Cameras follow a soft arm by small tape marks, and this piece holds those marks at one height on the arm.

The arm is a bundle of three ribbed rubber tubes, A, B and C, each 18.8 mm across. They are cemented together with their centres 11.26 mm from the arm's axis, 120° apart. Both ends already carry parts that stand out beyond the bundle, so the piece has to go on from the side. The tubes are empty then and can be pinched flat.

Six marks, each 2.2 mm wide and 3.2 mm high, stand on the outside. On A they are 80° to either side of the crown; on B at the crown and 70° to one side; on C at the crown and 80° to one side.

The arm bends and twists along its length, so the piece should cover little of it and must not slip or turn. Six go on each arm: 72 a year.

An open clip is the shape that can pass the bundle from the side. Its gap, about 8 mm wide at the inside, lies over the crown of tube A, where no mark is needed. It springs wider to let the pinched tubes through.

The inside follows all three tubes, so the clip cannot turn on the bundle. It is drawn to 18.2 mm circles and presses 0.3 mm into the rubber, which holds it in place without cement.

The wall over the tubes is 2.7 mm. The height is only 4 mm, to leave the arm free to flex. Chamfers of 0.4 mm at both edges leave a 3.2 mm flat band, exactly the height of the tape.

I print it flat and solid in PETG. Opening the clip then bends it along the layers and does not pull them apart.

The part in CadQuery (millimetres):

```python
"""Marker ring. An open clip that carries the marks that the cameras follow. Its gap springs open by 10 to pass the pinched bundle."""

import math
import cadquery as cq

LATEX_D = 17.5
SKIN_WALL = 0.4  # the rubber skin on each tube, between its ribs
SKIN_D = LATEX_D + 2 * SKIN_WALL
RIB_H = 0.25
TUBE_D = SKIN_D + 2 * RIB_H
TUBE_PITCH = 19.5
TUBE_CIRCLE = TUBE_PITCH / math.sqrt(3)
BEND, RIGHT, LEFT = range(3)  # tubes A, B and C
TUBE_ANGLES = (180, 300, 60)
RING_H, RING_WALL = 4, 2.4
RING_GRIP = 0.3  # how deep a ring presses into the skin
RING_GAP, RING_NOTCH_R, RING_CUSP_R = 9, 2.2, 8
EDGE = 0.4


def polar(r, angle):
    return r * math.cos(math.radians(angle)), r * math.sin(math.radians(angle))


LOBES = [polar(TUBE_CIRCLE, angle) for angle in TUBE_ANGLES]


def groove_circle(d, groove_r):
    """From the arm's axis to the centre of a radius that touches two lobes."""
    return TUBE_CIRCLE / 2 + math.sqrt((d / 2 + groove_r) ** 2 - (TUBE_PITCH / 2) ** 2)


def trefoil(d, groove_r):
    """The bundle's outline: three lobes, with a radius in each groove."""
    centre = groove_circle(d, groove_r)

    def touch(lobe, groove_angle):
        """Where a lobe meets the radius in a groove."""
        groove = polar(centre, groove_angle)
        t = (d / 2) / (d / 2 + groove_r)
        return lobe[0] + t * (groove[0] - lobe[0]), lobe[1] + t * (groove[1] - lobe[1])

    outline = cq.Workplane("XY").moveTo(*touch(LOBES[0], TUBE_ANGLES[0] - 60))
    for k, angle in enumerate(TUBE_ANGLES):
        groove_angle = angle + 60
        outline = (
            outline
            .threePointArc(polar(TUBE_CIRCLE + d / 2, angle), touch(LOBES[k], groove_angle))
            .threePointArc(polar(centre - groove_r, groove_angle), touch(LOBES[(k + 1) % 3], groove_angle))
        )
    return outline.close()


inner = trefoil(TUBE_D - 2 * RING_GRIP, RING_CUSP_R).extrude(RING_H / 2, both=True)
outer = trefoil(TUBE_D + 2 * RING_WALL, RING_NOTCH_R).extrude(RING_H / 2, both=True)
gap = (  # open over tube A
    cq.Workplane("XY")
    .center(*LOBES[BEND])
    .polyline([(0, 0), (-TUBE_D, RING_GAP), (-TUBE_D, -RING_GAP)])
    .close()
    .extrude(RING_H / 2, both=True)
)
ring = outer.cut(inner).cut(gap).faces("|Z").edges().chamfer(EDGE)

result = ring
```
